The forearm joins a robot's elbow to its wrist reducer, and three nested drive shafts turn inside it. 3,000 a year. Distances are forward from the elbow's face.

- Elbow: bore 156 mm, twelve M12 on a circle of 208, a 10 mm locating pin 104 to one side.
- A bearing, 60 × 95 × 18, lies at -8 to 10.
- The largest shaft is 45 mm. The hubs on its two ends are 60 mm, and run in this bearing and in the lip seal.
- A lip seal, 60 × 80 × 8, at 632 to 640 closes the reducer's grease room, which needs an M10 inlet and outlet.
- Reducer: seat at 714, body 176 across and 36 long behind it, flange 212, eighteen M8 on a circle of 194.
- Two M6 threads on top, at 202 and 482, hold hose clips.
- A 6 mm hole on top, at 702, takes a pin of the gauge that sets the wrist's zero.
- Load: 2,060 N at 1,467 and the 85 kg wrist at about 1,000; 3.7 kN m of twist.
- Every kilogram counts at the shoulder. IP54.

Bending at the elbow's face is 2,060 × 1.467 + 834 × 1.0 = 3.9 kN m and falls toward the wrist. The tube follows it, from 162 mm down to 128, with walls of 12 mm that thin to 11 at the neck. Bending alone makes 18 MPa at the root end of the taper and 20 at the neck. The twist adds shear of 9 and 17 MPa, and together they come to √(18² + 3 × 9²) = 24 MPa and √(20² + 3 × 17²) = 36 MPa, where A356-T6 yields at 190, so stiffness governs and aluminium can save the weight.

It is sand-cast round one core that runs right through and is held at both open ends. The core narrows just short of 640 to leave a wall for the lip seal. Beyond that the casting flares to 214 for the reducer's face.

The root flange is 238 across and 22 thick, with a spigot that centres it in the elbow. The bearing seat is bored in the same end. Hardened washers spread the M12 heads on the soft alloy. Local bosses carry the clip threads and grease plugs.

The model, in build123d:

```python
"""Forearm. x runs forward along its axis, with the elbow's face at x = 278, and z is up. J4 is the axis of the wrist reducer."""

import math
from functools import cache
from typing import NamedTuple
from build123d import *

X, Y, Z = Vector(1, 0, 0), Vector(0, 1, 0), Vector(0, 0, 1)
STOCK = 3  # on the machined faces of castings
LEAD, EDGE_BREAK = 0.5, 1  # lead-in chamfer; the chamfer on flame-cut and cast rims that a hand meets
SLIDE = 0.04
TIGHT = 0.03
EASE = 0.1
PITCH = {4: 0.7, 5: 0.8, 6: 1, 8: 1.25, 10: 1.5, 12: 1.75, 16: 2, 20: 2.5, 30: 2}
TAP_DRILL = {4: 3.3, 5: 4.2, 6: 5, 8: 6.8, 10: 8.5, 12: 10.2, 16: 14, 20: 17.5, 30: 28}
CLEAR = {4: 4.5, 5: 5.5, 6: 6.6, 8: 9, 10: 11, 12: 13.5, 16: 17.5, 20: 22}
DRILL_POINT = 140
DOWELS = {6: 16, 10: 24, 16: 40}  # ISO 2338: length by diameter
SLOT_TRAVEL = 2


class Seat(NamedTuple):
    """A milled round face or bore: its floor is at `at`, and it opens toward `up`. cored: the hollow that is there before."""
    at: tuple
    up: Vector
    d: float
    depth: float = STOCK + 1
    cored: float = 0
    fit: bool = False
    lead: bool = True


class Ring(NamedTuple):
    """A milled ring groove between two diameters, with its floor at `at`."""
    at: tuple
    up: Vector
    bore: float
    d: float
    depth: float


class Pad(NamedTuple):
    """A milled flat, long by wide round `at`, with the corners that the cutter leaves."""
    at: tuple
    up: Vector
    long: float
    wide: float
    depth: float = STOCK + 1
    cutter: float = 50


class Rim(NamedTuple):
    """The chamfered edge of a face at `at`: round, or a square that is d across with corners of that radius. way: 1 outside, -1 in a bore."""
    at: tuple
    up: Vector
    d: float
    corner: float = 0
    way: int = 1


class Slot(NamedTuple):
    """A milled slot for a dowel, with its mouth at `at`: d wide, and SLOT_TRAVEL longer than that `along`."""
    at: Vector
    up: Vector
    along: Vector
    d: float
    depth: float


class Holes(NamedTuple):
    """Drilled holes with their mouths at `points`; tap: the thread, cut `thread` deep; flat: a counterbore."""
    points: list
    up: Vector
    d: float
    depth: float
    tap: int = 0
    thread: float = 0
    flat: bool = False
    ream: bool = False
    point: float = DRILL_POINT


class Reducer(NamedTuple):
    """A cycloidal reducer below its output face. Depths: the case's nose, its flange, its end. Then diameters, and bolts (thread, circle, angles)."""
    nose: float
    flange_at: tuple
    length: float
    pilot: float
    drum: float
    flange: float
    body: float
    hollow: float
    sun: float
    cranks: float
    case_bolts: tuple
    carrier_bolts: tuple
    ratio: int


def spaced(count, first=0):
    return tuple(first + k * 360 / count for k in range(count))


def face_plane(at, up):
    """The plane of a face; its x is the link's x, or level where the face looks along x."""
    return Plane(Vector(at), x_dir=X if abs(up.X) < 0.01 else Z.cross(up), z_dir=up)


def spots(at, up, points):
    return [face_plane(at, up).from_local_coords(p) for p in points]


def polar(circle, angles):
    return [(circle / 2 * math.cos(math.radians(a)), circle / 2 * math.sin(math.radians(a))) for a in angles]


def corners(long, wide):
    return [(i * long / 2, j * wide / 2) for i, j in ((-1, -1), (1, -1), (1, 1), (-1, 1))]


def tapped(at, up, points, size, thread):
    return Holes(spots(at, up, points), up, TAP_DRILL[size], thread + 2 * PITCH[size], size, thread, flat=size > 24)


def drilled(at, up, points, size, through):
    return Holes(spots(at, up, points), up, CLEAR[size], through + 1)


def reamed(at, up, points, d, depth=0):
    """H7 holes; without a depth, they take half a dowel."""
    return Holes(spots(at, up, points), up, d, depth or DOWELS[d] / 2 + 1, ream=True)


def zero_hole(at, up, depth=7):
    """Each axis has one on both its links. At its zero they line up for a gauge: one pin through both at J1 to J3, a bridge with two pins at the wrist."""
    return reamed(at, up, [(0, 0)], 6, depth)


def grease_port(at, up, wall, sink=2):
    """A spot face for a sealing plug, and its M10 hole through the wall."""
    return [Holes([Vector(at) + up * sink], up, 21, sink, flat=True), Holes([Vector(at)], up, TAP_DRILL[10], wall + 8, 10, min(wall + 4, 24))]


HUB_BOLTS = (12, 230, tuple(group + 12.5 * k for group in spaced(3, 0) for k in range(-4, 5)))
REDUCERS = {
    "J1": Reducer(16, (16, 73), 108, 320, 320, 440, 370, 116, 144, 230, (12, 404, spaced(16, 11.25)), (16, 250, spaced(12, 15)), 41),
    "J2": Reducer(55, (55, 80), 135, 264, 330, 410, 336, 60, 48, 176, (12, 374, spaced(20, 9)), HUB_BOLTS, 219),
    "J3": Reducer(41, (41, 63), 106, 264, 292, 344, 284, 60, 48, 150, (12, 316, spaced(20, 9)), HUB_BOLTS, 213),
    "J4": Reducer(10, (10, 56), 92, 146, 146, 212, 176, 56, 60, 104, (8, 194, spaced(18)), (10, 126, spaced(12, 15)), 61),
    "J5": Reducer(6, (38, 52), 62, 138, 138, 228, 176, 42, 36, 98, (10, 202, spaced(12, 15)), (10, 112, (45, 75, 165, 195, 285, 315)), 81),
    "J6": Reducer(22, (22, 44), 66, 124, 132, 190, 140, 24, 24, 72, (10, 164, spaced(6, 30)), (8, 102, spaced(12, 15)), 57),
}
GEARBOX_FRONT = 278
J4_FACE, ROOT_SPIGOT, ROOT_FLANGE, ROOT_BOLTS = 1048, (156, 8), (238, 22), polar(208, spaced(12, 15))
ROOT_DOWEL = Y * -104
J4_SEAT = J4_FACE - REDUCERS["J4"].flange_at[1]
FOREARM_ROOT_D, FOREARM_NECK_D, FOREARM_BELL_D, FOREARM_COLLAR, FOREARM_WALL = 162, 128, 214, 872, 12
FOREARM_PADS = (480, 760)  # bosses for the tool's hoses
J4_SEAL, J4_SEAL_X = (60, 80, 8), 918  # DIN 3760, in the wall that closes J4's grease room


def outline(points, plane=Plane.XY):
    """A sketch through (u, v) or (u, v, corner radius)."""
    with BuildSketch() as sketch:
        with BuildLine():
            Polyline([p[:2] for p in points], close=True)
        make_face()
        for u, v, radius in (p for p in points if len(p) > 2):
            fillet(sketch.vertices().sort_by_distance((u, v, 0))[0], radius)
    return plane * sketch.sketch


def spun(points, at=(0, 0, 0), up=Z):
    """A solid of revolution about `up` through `at`, from (radius, height) or (radius, height, corner radius)."""
    return face_plane(at, up) * Solid.revolve(outline(points, Plane.XZ).face(), 360, Axis.Z)


def slab(points, plane, low, high, edge=0):
    """An outline drawn out along its plane's normal, with its two rims rounded."""
    with BuildPart() as part:
        extrude(outline(points, plane.offset(low)), high - low, dir=plane.z_dir)
        if edge:
            fillet([e for f in part.faces().filter_by(Axis((0, 0, 0), plane.z_dir)) for e in f.edges()], edge)
    return part.part


def soft(points, radius, shift=(0, 0)):
    return [(u + shift[0], v + shift[1], radius) for u, v in points]


def tube(bore, d, low, high):
    return spun([(bore / 2, low), (d / 2, low), (d / 2, high), (bore / 2, high)])


def boss(at, up, d, high, edge=2):
    """A round cast boss with its top at `at`, drafted 3 degrees."""
    return spun([(0, -high), (d / 2 + high / 20, -high), (d / 2, 0, edge), (0, 0)], at, up)


def block(at, up, long, wide, high, radius=8, draft=3):
    """An oblong cast boss with its top at `at`."""
    plane, flare = face_plane(at, up), draft / 30
    with BuildPart() as part:
        loft([outline(soft(corners(long + grow, wide + grow), radius + grow / 2), plane.offset(-grow / flare)) for grow in (high * flare, 0)])
    return part.part


def edge_break(d, corner, way):
    """What the chamfer mill takes off the rim of a face on z = 0."""
    r, out = d / 2, way * EDGE_BREAK
    if not corner:
        return spun([(r - 2 * out, EDGE_BREAK), (r + out, -2 * EDGE_BREAK), (r + out, EDGE_BREAK)])
    with BuildPart() as part:
        Box(d + 2, d + 2, 2 * EDGE_BREAK)
        with BuildSketch(Plane.XY.offset(-EDGE_BREAK)):
            RectangleRounded(d, d, corner)
        extrude(amount=2 * EDGE_BREAK, taper=45, mode=Mode.SUBTRACT)
    return part.part


def dowel_slot(d, depth):
    with BuildPart() as part:
        with BuildSketch():
            SlotCenterToCenter(SLOT_TRAVEL, d)
        extrude(amount=-depth)
    return part.part


def machine(cuts):
    """Takes seats, rings, pads, rims, slots and holes off the part that is being built."""
    tools = []
    for cut in cuts:
        if isinstance(cut, Seat):
            r = cut.d / 2
            mouth = [(r, cut.depth - LEAD), (r + LEAD, cut.depth)] if cut.fit and cut.lead else [(r, cut.depth)]
            tools.append(spun([(0, 0), (r, 0), *mouth, (0, cut.depth)], cut.at, cut.up))
        elif isinstance(cut, Ring):
            tools.append(face_plane(cut.at, cut.up) * tube(cut.bore, cut.d, 0, cut.depth))
        elif isinstance(cut, Pad):
            tools.append(slab(soft(corners(cut.long, cut.wide), cut.cutter / 2), face_plane(cut.at, cut.up), 0, cut.depth))
        elif isinstance(cut, Slot):
            tools.append(Plane(cut.at, x_dir=cut.along, z_dir=cut.up) * dowel_slot(cut.d, cut.depth))
        elif isinstance(cut, Rim):
            tools.append(face_plane(cut.at, cut.up) * edge_break(cut.d, cut.corner, cut.way))
        else:
            r = cut.d / 2
            point = 0 if cut.flat else r / math.tan(math.radians(cut.point / 2))
            mouth = [(r, -cut.thread), (cut.tap / 2, -cut.thread), (cut.tap / 2, 1)] if cut.tap else [(r, 1)]
            hole = spun([(0, -cut.depth - point), (r, -cut.depth), *mouth, (0, 1)])
            tools += [face_plane(p, cut.up) * hole for p in cut.points]
    add(tools, mode=Mode.SUBTRACT, clean=False)


def case_holes(name, at, up, thread):
    size, circle, angles = REDUCERS[name].case_bolts
    return tapped(at, up, polar(circle, angles), size, thread)


FOREARM_PAD_Z = 84
FOREARM_ROOT_HOLES = drilled((GEARBOX_FRONT, 0, 0), -X, ROOT_BOLTS, 12, ROOT_FLANGE[1] + 2)
FOREARM_J4_HOLES = case_holes("J4", (J4_SEAT, 0, 0), X, 18)
FOREARM_PAD_HOLES = tapped((0, 0, FOREARM_PAD_Z), Z, [(x, 0) for x in FOREARM_PADS], 6, 12)
FOREARM_BACK = GEARBOX_FRONT - ROOT_SPIGOT[1]
J4_PORTS = [grease_port(X * 942 + up * 100, up, 22) for up in (Z, -Z)]  # outlet and inlet
FOREARM_ZERO = zero_hole((J4_SEAT - 12, 0, FOREARM_BELL_D / 2), Z)
FOREARM_CUTS = [
    Seat((FOREARM_BACK, 0, 0), -X, 170, cored=70), Seat((FOREARM_BACK + 18, 0, 0), -X, 95 - TIGHT, 18, 84, True), FOREARM_ROOT_HOLES,
    Seat((J4_SEAT, 0, 0), X, FOREARM_BELL_D + 6, cored=160), Seat((J4_SEAT - 20, 0, 0), X, REDUCERS["J4"].body + EASE, 20, 166, True), FOREARM_J4_HOLES,
    *(Seat(p, Z, 44) for p in FOREARM_PAD_HOLES.points), FOREARM_PAD_HOLES, *J4_PORTS[0], *J4_PORTS[1], FOREARM_ZERO,
    Seat(X * (J4_SEAL_X - J4_SEAL[2]), X, J4_SEAL[1], J4_SEAL[2], 66, True), reamed(X * GEARBOX_FRONT + ROOT_DOWEL, -X, [(0, 0)], 10),
    Rim(X * GEARBOX_FRONT, -X, ROOT_FLANGE[0]), Rim(X * J4_SEAT, X, FOREARM_BELL_D),
]
FOREARM_SEAT_D = 182  # inside this, the front of the root flange stays as cast


@cache
def forearm_skin():
    root, neck, bell, flange, front = FOREARM_ROOT_D / 2, FOREARM_NECK_D / 2, FOREARM_BELL_D / 2, ROOT_FLANGE[0] / 2, GEARBOX_FRONT + ROOT_FLANGE[1]
    spigot = ROOT_SPIGOT[0] / 2 + STOCK
    with BuildPart() as part:
        add(spun([(0, FOREARM_BACK - 4), (spigot, FOREARM_BACK - 2), (spigot, GEARBOX_FRONT - 3.5), (flange, GEARBOX_FRONT - 2), (flange, front + 1.5, 4), (root + 2, front + 3.5, 6),
                  (root, front + 40, 100), (neck, FOREARM_COLLAR - 6, 8), (neck + 7, FOREARM_COLLAR, 6), (neck + 7, FOREARM_COLLAR + 18, 5), (neck + 2, FOREARM_COLLAR + 24, 5), (bell - 10, 945, 20), (bell - 8, 962, 3), (bell, 964, 3),
                  (bell, J4_SEAT + 2), (80, J4_SEAT + 3.5), (0, J4_SEAT + 6)], up=X))
        add([boss(p + Z * STOCK, Z, 32, 28) for p in FOREARM_PAD_HOLES.points])
        add([block(J4_PORTS[0][0].points[0] + X * 6, Z, 40, 40, 24), boss(J4_PORTS[1][0].points[0], -Z, 28, 20)])
    return part.part


@cache
def forearm_core():
    bore = REDUCERS["J4"].body / 2
    return spun([(0, 208), (42, 210), (42, 304, 4), (FOREARM_ROOT_D / 2 - FOREARM_WALL, 322, 12), (FOREARM_NECK_D / 2 - FOREARM_WALL, J4_SEAL_X - 14, 5),
                 (34, J4_SEAL_X - 14), (34, J4_SEAL_X), (66, J4_SEAL_X, 5), (80, 938, 10), (bore + 2, 952, 6), (bore + 2, J4_SEAT - 19), (bore - STOCK, J4_SEAT - 16), (bore - STOCK, 1060), (0, 1064)], up=X)


front, r = GEARBOX_FRONT + ROOT_FLANGE[1], (ROOT_SPIGOT[0] - SLIDE - EASE) / 2
with BuildPart() as part:
    add(forearm_skin())
    add(forearm_core(), mode=Mode.SUBTRACT)
    machine(FOREARM_CUTS)
    # the spigot, and the face under the screw heads
    add(spun([(r - LEAD, FOREARM_BACK), (130, FOREARM_BACK), (130, GEARBOX_FRONT), (r, GEARBOX_FRONT), (r, FOREARM_BACK + LEAD)], up=X), mode=Mode.SUBTRACT)
    add(Plane.YZ * tube(FOREARM_SEAT_D, 260, front, front + 6), mode=Mode.SUBTRACT)

result = part.part
```
